Design the half of the robot's right arm that faces the body. Datum is the shoulder axis at the inner face of the arm's flat metal core, 6 mm thick; dimensions forward and down. M4 button-head screws, heads 7.6 mm wide, go through this half and the core into the outer half at (0, 45), (11, 120) and (21, 182). One more M4 screw holds the core to the outer half at (99, 233); its head, 2.2 mm high, stands on the core's inner face. At the axis a round flange, 42 mm wide and 7 thick, sits on the core's inner face, and its 24 mm hub comes through this half. In the forearm, 5 mm pegs on the outer half point inward at (135, 253) and (181, 308), ending 5.5 mm outboard of datum; the two halves vary a little in length. The edge outline is shared: circles at (0, 0) radius 47, (185, 309) radius 23, (43, 172) radius 56, and a hollow of radius 32 at (114, 160). The halves meet in a plane that lies 4 mm outboard of datum at (0, 0), 11 at (43, 172) and 12 at (185, 309). The robot's body leaves 27 mm inboard at the shoulder and 20 at the elbow. Eighty a year.

The arm swings close past the body, so the shell stays within about 23 mm of the core at the shoulder and 17 at the elbow, and the screw heads must be sunk. I print it in PA12 with a 3 mm wall.

Three 13 mm bosses reach to the core, with 30 mm ribs across them. An 8.4 mm pocket runs down each boss and leaves a 3 mm floor, so the heads clamp right next to the metal and not on a tall plastic column. A 25 mm opening clears the flange's hub.

This half has no screws in the forearm, and its wall clears the screw head on the core there by 0.6 mm. It is bonded on the outer half's two pegs. The sockets are 5.2 mm wide but 2 mm longer, along the line through both pegs. They align the edges sideways and let the halves differ in length.

The model, in CadQuery:

```python
"""Right inner arm shell.

It stands in the robot's frame: the robot faces -Y, and Z is the height above the floor. The left shell is built at +X, then mirrored.
The brief's datum lies at (-218, 73, 1230). The arm's metal core is called the spine here.
"""

import math
import cadquery as cq

WALL = 3  # of this shell
GLUE = 0.2
SHOULDER_Y, SHOULDER_Z = 73, 1230
ARM_CIRCLES = [(SHOULDER_Y, SHOULDER_Z, 47), (-41, 1070, -32), (-112, 921, 23), (30, 1058, 56)]
ARM_INSIDE = [(0, 222, 229, 230), (1.5, 210, 217, 226), (7, 199, 206, 221)]
CLEAR = {3: 3.4, 4: 4.5, 5: 5.5, 6: 6.6, 8: 9, 10: 11}
FLANGE_X = 186
SPINE_X = 218
FLANGE_STEPS = [(24, SPINE_X - FLANGE_X - 7), (42, SPINE_X - FLANGE_X)]
ARM_SCREWS = [(73, 1185), (62, 1110), (52, 1048)]
ARM_PEGS = [(-108, 922), (-62, 977)]
ARM_BOSS, ARM_RIB, ARM_PEG, PEG_SLOT = (13, 11), (30, 2.5), 5, 2  # bosses of the inner and the outer shell


def arm_plane(level):
    points = [cq.Vector(x, y, z) for x, (y, z, _) in zip(level, (ARM_CIRCLES[0], ARM_CIRCLES[3], ARM_CIRCLES[2]))]
    normal = (points[1] - points[0]).cross(points[2] - points[0])
    return lambda y, z: points[0].x - (normal.y * (y - points[0].y) + normal.z * (z - points[0].z)) / normal.x


def belt(circles, place):
    """A closed run of lines and arcs, anticlockwise round circles (u, v, radius); a negative radius is a hollow."""
    normals = []
    for (u0, v0, r0), (u1, v1, r1) in zip(circles, [*circles[1:], circles[0]]):
        normals.append(math.atan2(v1 - v0, u1 - u0) - math.acos((r0 - r1) / math.hypot(u1 - u0, v1 - v0)))

    def at(k, a):
        u, v, r = circles[k]
        return place(u + r * math.cos(a), v + r * math.sin(a))

    edges = []
    for k, (a, b) in enumerate(zip([normals[-1], *normals], normals)):
        sweep = (b - a) % math.tau if circles[k][2] > 0 else -((a - b) % math.tau)
        edges.append(cq.Edge.makeThreePointArc(at(k, a), at(k, a + sweep / 2), at(k, b)))
        edges.append(cq.Edge.makeLine(at(k, b), at((k + 1) % len(circles), normals[k])))
    return cq.Wire.assembleEdges(edges)


def arm_skin(inset):
    """The left arm's inner half, or a surface so far under it, which runs on past the parting."""
    wires = []
    for k, (edge, *level) in enumerate(ARM_INSIDE):
        share = k / (len(ARM_INSIDE) - 1)
        x = arm_plane([v + (inset * share ** 2 if k else inset / 3) for v in level])
        circles = [(y, z, r - edge - inset * (1 - 0.6 * share ** 2)) for y, z, r in ARM_CIRCLES]
        wires.append(belt(circles, lambda y, z: cq.Vector(x(y, z), y, z)))
    return cq.Workplane(obj=cq.Solid.makeLoft(wires))


def across(d, places, x0, x1):
    return cq.Workplane("YZ", origin=(x0, 0, 0)).pushPoints(places).circle(d / 2).extrude(x1 - x0)


def peg_slots(width, x0, x1):
    (y0, z0), (y1, z1) = ARM_PEGS
    angle = math.degrees(math.atan2(z1 - z0, y1 - y0))
    return (
        cq.Workplane("YZ", origin=(x0, 0, 0))
        .pushPoints(ARM_PEGS)
        .slot2D(PEG_SLOT + width, width, angle)
        .extrude(x1 - x0)
    )


def ribbed_bosses(d, places, x0, x1):
    """Bosses with a rib across each; both bear on the spine"""
    ribs = cq.Workplane("YZ", origin=(x0, 0, 0)).pushPoints(places).rect(*ARM_RIB).extrude(x1 - x0)
    return across(d, places, x0, x1).union(ribs)


def make_left_inner_arm_shell():
    """In the forearm it is bonded on the outer shell's pegs; their sockets are oblong, and take up the shells' scatter in length."""
    room = (
        arm_skin(WALL)
        .cut(ribbed_bosses(ARM_BOSS[0], ARM_SCREWS, 190, SPINE_X))
        .cut(peg_slots(2 * ARM_PEG, 190, 229))
    )
    return (
        arm_skin(0)
        .cut(room)
        .cut(across(FLANGE_STEPS[0][0] + 1, [(SHOULDER_Y, SHOULDER_Z)], 190, 215))
        .cut(peg_slots(ARM_PEG + GLUE, 223, 235))
        .cut(across(8.4, ARM_SCREWS, 190, SPINE_X - 3))
        .cut(across(CLEAR[4], ARM_SCREWS, 190, 225))
    )


piece = make_left_inner_arm_shell()

result = piece.mirror("YZ")
```
